The drives, the controller and most of the switchgear in a robot's cabinet sit on one part, wired on the bench and then put in through the door.

- Datum: y across from the column's centre line, h up from the cabinet's underside.
- Inside width: y = −118 to 278. Door opening: h = 20 to 470.
- Six M5 × 12 screws at y = ±80, h = 190, 250 and 310 come through 6.5 mm of bracket and cabinet wall. They carry the whole cabinet, about 30 kg.
- A cable window at y = −112 to −62, h = 340 to 470 stays free.
- It carries two drives 80 mm wide and two 55 mm, a controller 85 mm wide, all 160 mm high with M5 holes 148 mm apart, a 270 mm rail with three M5 at 110 mm, and a board on four press-in stand-offs, 110 × 80 mm apart.
- Drives need 12 mm between them for air, and an earth.
- 150 a year.

The door opening is 450 mm high, so a plate 445 mm high goes in with its gear already wired. It is 390 mm wide, about 3.5 mm short of each wall. It must therefore go in before the push buttons, lamps, stop button and fan, which reach up to 39 mm in from the side walls, and it comes out only after them.

Its thickness comes from the threads. The six cabinet screws have 5.5 mm left after bracket and wall, and 6 mm S235 takes all of it. The plate thus acts as the nut for the cabinet's own fixing, and no loose nuts are needed. All twenty M5 threads are cut directly in it.

The four drives stand in one row at h = 352, 12 mm apart, with 26 mm to the far wall. The first begins at y = −54. A notch in the upper corner, up to y = −58 and down to h = 336, frees the cable window by 4 mm. Controller, board and rail fill the space below.

The plate is laser-cut, drilled and tapped in a jig, and zinc-plated instead of painted, so that its earth lug sits on bare metal. Each drive needs an earth wire of its own, as its screws alone are no safe earth. These four wires go to the terminal block on the rail, since the plate's one earth thread is taken by its own lug. Four 4.2 mm holes take the board's stand-offs.

The model, in OpenSCAD:

```openscad
// Mounting plate, with its back to the cabinet's wall on z = 0.
//
// x is the brief's y; y is the height above the floor, 260 more than the brief's h.

$fn = 96;

function grid(us, vs) = [for (u = us, v = vs) [u, v]];
function both(a, middle = 0) = [middle - a, middle + a];
function row(pitch, count, middle = 0) =
    [for (k = [0 : count - 1]) middle + pitch * (k - (count - 1) / 2)];
function about(middle, points) = [for (p = points) middle + p];

COVER_W = 240;
CAB_Z = 260;
CAB_H = 490;
CAB_NEAR = -COVER_W / 2;
CAB_FAR = 280;
CAB_TOP = CAB_Z + CAB_H;
CAB_WINDOW = [[-112, -62], [600, 730]];
CAB_BOLTS = grid(both(80), [450, 510, 570]);

// mounting plate and all on it
PANEL_T = 6;
PANEL_Y = [CAB_NEAR + 5, CAB_FAR - 5];
PANEL_H = 445;
PANEL_Z = CAB_Z + CAB_H / 2;
PANEL_EARTH = [10, 495];
UNIT_H = 160;
UNIT_EAR = 6;
DRIVES_Z = 612;  // one row: 12 apart, 26 from the wall, 56 under the roof and 62 over the controller
UNITS = [
    [-14, DRIVES_Z],  // slew: large drive
    [78, DRIVES_Z],   // lift: large drive
    [158, DRIVES_Z],  // elbow: small drive
    [225, DRIVES_Z],  // wrist: small drive
    [-62, 390],       // controller
];
UNIT_SCREWS = [for (u = UNITS, dz = both(UNIT_H / 2 - UNIT_EAR)) [u[0], u[1] + dz]];
DIN_Y = 125;
DIN_Z = 326;
DIN_SCREWS = row(110, 3);
BOARD_AT = [165, 450];
STANDOFF_D = 4.2;
BOARD_HOLES = grid(both(55), both(40));

BOARD_STANDS = about(BOARD_AT, BOARD_HOLES);
PANEL_DIN_SCREWS = about([DIN_Y, DIN_Z], grid(DIN_SCREWS, [0]));
PANEL_THREADS = concat(CAB_BOLTS, UNIT_SCREWS, PANEL_DIN_SCREWS, [PANEL_EARTH]);

module holes(points, d) {
    for (p = points)
        translate(p) circle(d = d);
}

// Rectangle over the ranges x and y, with corners of radius r.
module rounded(x, y, r) {
    translate([x[0] + r, y[0] + r])
        offset(r = r)
            square([x[1] - x[0] - 2 * r, y[1] - y[0] - 2 * r]);
}

module mounting_plate() {
    linear_extrude(height = PANEL_T)
        difference() {
            rounded(PANEL_Y, both(PANEL_H / 2, PANEL_Z), 5);
            rounded([-COVER_W, CAB_WINDOW[0][1] + 4], [CAB_WINDOW[1][0] - 4, CAB_TOP], 8);
            holes(PANEL_THREADS, 5);
            holes(BOARD_STANDS, STANDOFF_D);
        }
}

mounting_plate();
```
